Two flat driver tabs, 0.5 thick and 5 apart in y, have to stand upright and insulated on the earthed base of a power module while plugs push or pull each with 53 N. Measured from the point midway between them on the base's top, each tab starts at z = 4.5, is 3.2 wide up to z = 10 with a 1.6 hole at z = 8, then 2.8 wide, and sends a solder tail out to x = -5 at z = 4.5 to 6.9. The base offers two holes, 2 in diameter and 1.5 deep, at y = ±2; the case, fitted later, has its roof at z = 12.2 and walls at x = 2.55 and y = -4.3 and 5. UL 94 V-0 is required, and 200,000 are needed a year.

Moulding the block round both tabs fixes their pitch and needs no fasteners. PBT-GF30 V0 insulates them and meets the flame rating. The mould parts at x = 0, through the blades, so the tails lie along the pull and no side core is needed.

The block is 4.8 x 7.4 x 12. A push goes straight down into the base, with 4.5 of height between tab and earth. Against a pull, two pegs, 1.9 in diameter and 1.2 long, are set in epoxy. Should the epoxy let go, the roof stops the block after 0.2, with 1.0 of each peg still in its hole.

A window of 2.6 x 8 runs through between the tabs. It leaves about 0.95 of plastic on both sides of each blade, so the walls cool evenly. The pegs' ends are chamfered by 0.2 to find their holes.

CAD program (CadQuery, mm):

```python
"""Tab holder. Moulded round a pair of tabs and pegged in epoxy to the baseplate, which takes a plug's push and pull; the roof keeps the pegs in.

z = 0 is the baseplate's underside, 3 below the top from which the brief measures.
"""

import math

import cadquery as cq

UPRIGHT = (True, True, False)
DECK_Z = 17
EDGE_R = 0.6
WALL = 1.8
DRAFT = 0.6
PLAY = 0.2
ROOF_Z = DECK_Z - WALL
BASE_T = 3
LEAD_IN = 0.2
TAB_W, TAB_T, TAB_TOP, TAB_CHAMFER = 2.8, 0.5, 24, 0.7
BEVEL, BEVEL_L = 10, 0.6  # degrees and length of the lead-in on both faces
TAB_HOLE, TAB_HOLE_Z = 1.2, 22.2
TAB_PITCH = 5
STEM_W, ROOT_Z, SHOULDER_Z, ANCHOR_D, ANCHOR_Z = 3.2, 7.5, 13, 1.6, 11  # the part that is moulded in
TAIL_L, TAIL_W, EYE_D = 5, 2.4, 0.8  # solder tail
TAIL_Z = ROOT_Z + TAIL_W / 2
TAB_HOLES = [(TAB_HOLE, 0, TAB_HOLE_Z), (ANCHOR_D, 0, ANCHOR_Z), (EYE_D, TAIL_W / 2 - TAIL_L, TAIL_Z)]
HOLDER_L, HOLDER_W, HOLDER_H, WINDOW_W, WINDOW_H = 4.8, 7.4, ROOF_Z - PLAY - BASE_T, 2.6, 8
PEG_D = 1.9
PEG_L = 1.2
PEG_PITCH = 4


def blade(holes):
    """A flat blade; shoulders and an anchor hole key it in the holder, and the lead is soldered to its tail."""
    root = cq.Workplane("XY", origin=(0, 0, ROOT_Z))
    stem = root.box(STEM_W, TAB_T, SHOULDER_Z - ROOT_Z, centered=UPRIGHT)
    tail = root.center(-TAIL_L / 2, 0).box(TAIL_L, TAB_T, TAIL_W, centered=UPRIGHT)
    tab = (
        cq.Workplane("XY", origin=(0, 0, ROOT_Z))
        .box(TAB_W, TAB_T, TAB_TOP - ROOT_Z, centered=UPRIGHT)
        .faces(">Z")
        .edges("|Y")
        .chamfer(TAB_CHAMFER)
        .union(stem)
        .union(tail)
    )
    for d, x, z in holes:
        tab = tab.cut(cq.Workplane("XZ").center(x, z).circle(d / 2).extrude(TAB_T, both=True))
    tip = TAB_T / 2 - BEVEL_L * math.tan(math.radians(BEVEL))
    for side in (-1, 1):
        bevel = (
            cq.Workplane("YZ")
            .polyline([(side * TAB_T / 2, TAB_TOP - BEVEL_L), (side * TAB_T / 2, TAB_TOP), (side * tip, TAB_TOP)])
            .close()
            .extrude(TAB_W, both=True)
        )
        tab = tab.cut(bevel)
    return tab


def make_signal_tab():
    return blade(TAB_HOLES)


def holder_outside():
    mid_z = BASE_T + HOLDER_H / 2
    outline = cq.Sketch().rect(HOLDER_W, HOLDER_H).vertices().fillet(EDGE_R).reset()
    opening = cq.Sketch().rect(WINDOW_H, WINDOW_W).vertices().fillet(EDGE_R).reset()
    window = (
        cq.Workplane("ZY", origin=(HOLDER_L / 2, 0, mid_z))
        .placeSketch(opening)
        .extrude(HOLDER_L / 2, taper=DRAFT)
    )
    pegs = (
        cq.Workplane("XY", origin=(0, 0, BASE_T - PEG_L))
        .pushPoints([(0, -PEG_PITCH / 2), (0, PEG_PITCH / 2)])
        .circle(PEG_D / 2)
        .extrude(2 * PEG_L)
        .faces("<Z")
        .edges()
        .chamfer(LEAD_IN)
    )
    return (
        cq.Workplane("YZ", origin=(0, 0, mid_z))
        .placeSketch(outline)
        .extrude(HOLDER_L / 2, taper=DRAFT)
        .faces(">X")
        .edges()
        .chamfer(EDGE_R / 2)
        .cut(window)
        .mirror("YZ", union=True)
        .union(pegs)
    )


block, tab = holder_outside(), make_signal_tab()
holder = block
for y in (-TAB_PITCH / 2, TAB_PITCH / 2):
    holder = holder.cut(tab.translate((0, y, 0)))

result = holder
```
